- Needed: 16,000 a year, to join a drone's folding arms to its hub.
- Datum: x outward from the hub's centre, z up from the lower hub plate's top face.
- It stands between two plates, at z 0 and z 38, on fingers 38 mm wide that end at x 168.75. Both are drilled for M3 at x 163, y ±13, and at x 120, y 0.
- The arm's knuckle, 22 mm wide, turns on a level cross axis at x 180, z 3. Its pin is a shoulder screw, 4 × 30 mm, with 4 mm of M3 thread.
- In flight the arm's flat back bears at x 175 at the pin's height, and leans 1° toward the hub above it. Folded, it has turned 98° down, hangs plumb and needs a stop.
- A lock lever's M3 screw enters from above at x 163, y 0.
- The arm's cable comes in at the front, near z 18, and leaves to either side. Its XT60 plug, about 16 × 8 mm, is drawn through with it.
- Thrust gives 8.6 N m upward about the pin.

Sixteen thousand a year, hollow and open on three sides, points to die casting. Milling would cut away most of a block each time. I cast it in A380, cored from below, with side walls from 1.55 mm and a 2 mm roof. Three slides leave the cable's windows, the front one at least 17 × 22 mm. Bosses inside take the M3 threads for both plates and the lever.

The die parts at the height of the pin, so the draft runs both ways from there. The front face rises 35 mm above the pin, and 8.6 N m presses on it with about 250 N.

Two ears, 22.3 mm apart, hold the knuckle. The pin's hole is 4.1 mm through one ear and 1.75 mm into the other, with M3 thread beyond. The shoulder is therefore held at both ends, and the knuckle never bears on thread.

Below the ears a ribbed lip reaches down to z −10, in front of the plate's edge, and stops the folded arm.

CAD program (build123d, mm):

```python
"""Hinge bracket."""

from functools import cache
from math import cos, radians, sin, tan
from build123d import *

X, Y, Z = Vector(1, 0, 0), Vector(0, 1, 0), Vector(0, 0, 1)
UP = (Align.CENTER, Align.CENTER, Align.MIN)
CUT = Mode.SUBTRACT
SIDES = (1, -1)


def polar(radius, angle):
    return radius * cos(radians(angle)), radius * sin(radians(angle))


def slope(angle):
    return tan(radians(angle))


PITCH = {2.5: 0.45, 3: 0.5, 4: 0.7, 6: 1, 8: 1.25}
COUNTERSINK_M3 = 6.72
DRAFT = 1
CORE_DRAFT = 2
WINDOW_DRAFT = 6
SHOULDER_HOLE = 4.1
GAP = 38
HINGE_R, HINGE_Z, EAR_R = 180, 3, 5
BRACKET_FACE, BRACKET_HALF, BRACKET_TAIL, BRACKET_WALL = HINGE_R - EAR_R, 17.5, 116, 2
LIP_Z, LIP_T, LIP_RIB_T, LIP_RIB_W = -10, 3, 5, 14  # the folded arm's stop
EAR_IN, EAR_OUT, HINGE_PIN_L, HINGE_PLAY = 11.15, 17, 30, 0.1
BRACKET_SCREWS = [(163, 13), (163, -13), (120, 0)]
LEVER_R = 163


def hole(at, along, d, depth, kind="drill"):
    """A hole to be machined: drill, sunk (for a countersunk M3), ream, tap (through) or blind (tapped)."""
    return {"at": Vector(at), "along": Vector(along), "d": d, "depth": depth, "kind": kind}


def bore(holes):
    """Cuts the holes out of the piece that is being built."""
    for h in holes:
        with Locations(Plane(h["at"], z_dir=h["along"])):
            Cylinder(h["d"] / 2, h["depth"], align=UP, mode=CUT)
            if h["kind"] == "sunk":
                Cone(COUNTERSINK_M3 / 2, 0, COUNTERSINK_M3 / 2, align=UP, mode=CUT)
            if h["kind"] == "blind":
                core, deep = (h["d"] - PITCH[h["d"]]) / 2, h["depth"] + 3 * PITCH[h["d"]]
                Cylinder(core, deep, align=UP, mode=CUT)
                with Locations((0, 0, deep)):
                    Cone(core, 0, core * slope(31), align=UP, mode=CUT)


def outline(points, radius=0, plane=Plane.XY):
    """A closed outline through points, with rounded corners."""
    with BuildSketch(plane) as sketch:
        with BuildLine():
            Polyline(*points, close=True)
        make_face()
        if radius:
            fillet(sketch.vertices(), radius)
    return sketch.sketch


def core_pin(start, along, d, length, draft):
    """The room that a tapered core leaves: d across at its tip, wider toward the mouth."""
    with BuildPart(Plane(start, z_dir=along)) as pin:
        Cone(d / 2, d / 2 + length * slope(draft), length, align=UP)
    return pin.part


@cache
def bracket_room():
    """The hollow that the core leaves from below, round the screw bosses."""
    half = [(BRACKET_FACE - LIP_T, BRACKET_HALF - 1.6), (158.5, BRACKET_HALF - 1.6), (121, 3.2)]
    with BuildPart() as room:
        extrude(outline(half + [(x, -y) for x, y in half[::-1]], 2), GAP - BRACKET_WALL, dir=Z, taper=CORE_DRAFT)
        with BuildSketch():
            with Locations(*[(x, y * 1.2) for x, y in BRACKET_SCREWS[:2]]):
                SlotOverall(11.2, 6, rotation=90)
            with Locations((BRACKET_SCREWS[2][0] - 1, 0)):
                Circle(5.5)
            with Locations((BRACKET_FACE, 0)):
                RectangleRounded(2 * LIP_RIB_T, LIP_RIB_W, 1.5)
        extrude(amount=GAP, taper=-CORE_DRAFT, mode=CUT)
        add(core_pin((LEVER_R, 0, GAP - 5), Z, 7, 5, 10), mode=CUT)  # boss of the lever's screw
    return room.part


def bracket_windows():
    """The cable's way: in at the front, out at either side. Each with the way that its slide draws."""
    planes = [(Plane((BRACKET_FACE - 7, 0, 18), Y, X), 17, 22), *[(Plane((140, s * 1, 18), X, Y * s), 24, 22) for s in SIDES]]
    windows, reach = [], 17
    flare = reach * slope(WINDOW_DRAFT)
    for plane, wide, high in planes:
        with BuildPart() as window:
            with BuildSketch(plane.offset(reach)):
                RectangleRounded(wide + 2 * flare, high + 2 * flare, 5 + flare)
            extrude(amount=-reach, taper=WINDOW_DRAFT)
        windows.append((window.part, plane.z_dir))
    return windows


@cache
def bracket_casting():
    parting = Plane.XY.offset(HINGE_Z)
    half = [(BRACKET_FACE, BRACKET_HALF), (158, BRACKET_HALF), (BRACKET_TAIL, 3.2)]
    plan = outline(half + [(x, -y) for x, y in half[::-1]], 2, parting)
    with BuildPart() as ears:
        with BuildSketch(parting):
            with Locations(*[(HINGE_R, s * (EAR_IN + EAR_OUT) / 2) for s in SIDES]):
                Rectangle(2 * EAR_R + 4, EAR_OUT - EAR_IN)
        extrude(amount=HINGE_Z - LIP_Z, both=True, taper=DRAFT)
        with BuildSketch(Plane((HINGE_R, 0, HINGE_Z), X, -Y)):
            with Locations((-EAR_R, 0)):
                SlotOverall(4 * EAR_R, 2 * EAR_R)
            add(outline([(-2 * EAR_R, 0), (-EAR_R - 0.5, LIP_Z - HINGE_Z), polar(EAR_R, -42), (0, 0)]))  # gussets of the lip
        extrude(amount=BRACKET_HALF, both=True, mode=Mode.INTERSECT)
    with BuildPart() as lip:
        extrude(plan, HINGE_Z - LIP_Z, dir=-Z, taper=DRAFT)
        split(bisect_by=Plane((BRACKET_FACE - LIP_T + 0.1, 0, 0), z_dir=(1, 0, slope(CORE_DRAFT))))
        with BuildSketch(Plane((BRACKET_FACE - LIP_RIB_T + 0.1, 0, 0))):
            RectangleRounded(LIP_RIB_T - 1, LIP_RIB_W - 0.2, 1.4, align=(Align.MIN, Align.CENTER))
        extrude(amount=LIP_Z, taper=CORE_DRAFT)
    with BuildPart() as bracket:
        extrude(plan, GAP - HINGE_Z, dir=Z, taper=DRAFT)
        extrude(plan, HINGE_Z, dir=-Z, taper=DRAFT)
        add([lip.part, ears.part])
        add(bracket_room(), mode=CUT)
        for window, _ in bracket_windows():
            add(window, mode=CUT)
    return bracket.part


BRACKET_HOLES = [*[hole((x, y, z), way, 3, 7, "blind") for x, y in BRACKET_SCREWS for z, way in ((0, Z), (GAP, -Z))],
                 hole((LEVER_R, 0, GAP), -Z, 3, 7, "tap"),
                 hole((HINGE_R, EAR_OUT, HINGE_Z), -Y, SHOULDER_HOLE, HINGE_PIN_L - HINGE_PLAY), hole((HINGE_R, -EAR_OUT, HINGE_Z), Y, 3, 6, "tap")]  # the pin's shoulder seats in the far ear

with BuildPart() as bracket:
    add(bracket_casting())
    bore(BRACKET_HOLES)

result = bracket.part
```
